Please design the axle for the track wheels of a remote-controlled mower.

Each wheel turns on two ball bearings, 20 mm bore and 14 mm wide, whose inner rings are held 20 mm apart by a spacer ring. Outside each bearing is a 9.7 mm spacer ring, so the whole stack is 67.4 mm long. It slides up between two steel walls 68 mm apart. One M10 bolt through walls and axle then draws the walls in, and must clamp spacers and inner rings firmly. The inner rings stand still and should slide on by hand.

The wheel may see 2,500 N in a knock, shared by both bearings. Mud and water are normal. We need 3,000 a year.

The bolt has to squeeze the bearing stack, so the axle must never be the longest thing between the walls. I make it 66 mm, 1.4 mm shorter than the stack. The general tolerances of ISO 2768-m ask for that much: three spacer rings, each up to 0.2 mm short, and two bearings, each up to 0.12 mm narrow, can bring the stack down to 66.56 mm. An axle of 67 mm may reach 67.3 mm, and would then take the bolt's squeeze itself and leave the inner rings loose. At 66.3 mm at most, this one always stays within the stack.

It becomes a plain sleeve round the bolt. The 10.5 mm bore lets an M10 bolt through, and the outside is 19.99 mm to h7, so the standing inner rings slide on. Chamfers of 0.5 mm at both ends lead them.

Even if it had to carry the wheel alone, as a beam from wall to wall, 1,250 N at each bearing, 17 mm in from the wall, would give 21 N m. The tube's section modulus is 725 mm3, which gives 29 MPa, low for C45. It is turned from bar in two set-ups and drilled through. Blackening doesn't build up on the fit, as zinc would, but by itself it hardly stops rust, so the axle is greased inside and out when it is fitted.

The model, in CadQuery:

```python
"""Axle. A sleeve round the through bolt."""

import cadquery as cq

PLAY = 0.6  # side play of the stack between the walls
SLIP = 0.01
WHEEL_BEARING = (20, 47, 14, 28.6)  # 6204: bore, outside, width, inner ring
AXLE_BORE = 10.5
BEAM_GAP = 68
STACK_L = BEAM_GAP - PLAY
AXLE_L = STACK_L - 1.4  # the stack may come out 0.84 short and the axle 0.3 long, and the bolt must still clamp the stack

r = (WHEEL_BEARING[0] - SLIP) / 2

result = (
    cq.Workplane("XY")
    .cylinder(AXLE_L, r)
    .edges("%CIRCLE")
    .chamfer(0.5)
    .faces(">Z")
    .workplane(origin=(0, 0, 0))
    .hole(AXLE_BORE)
)
```
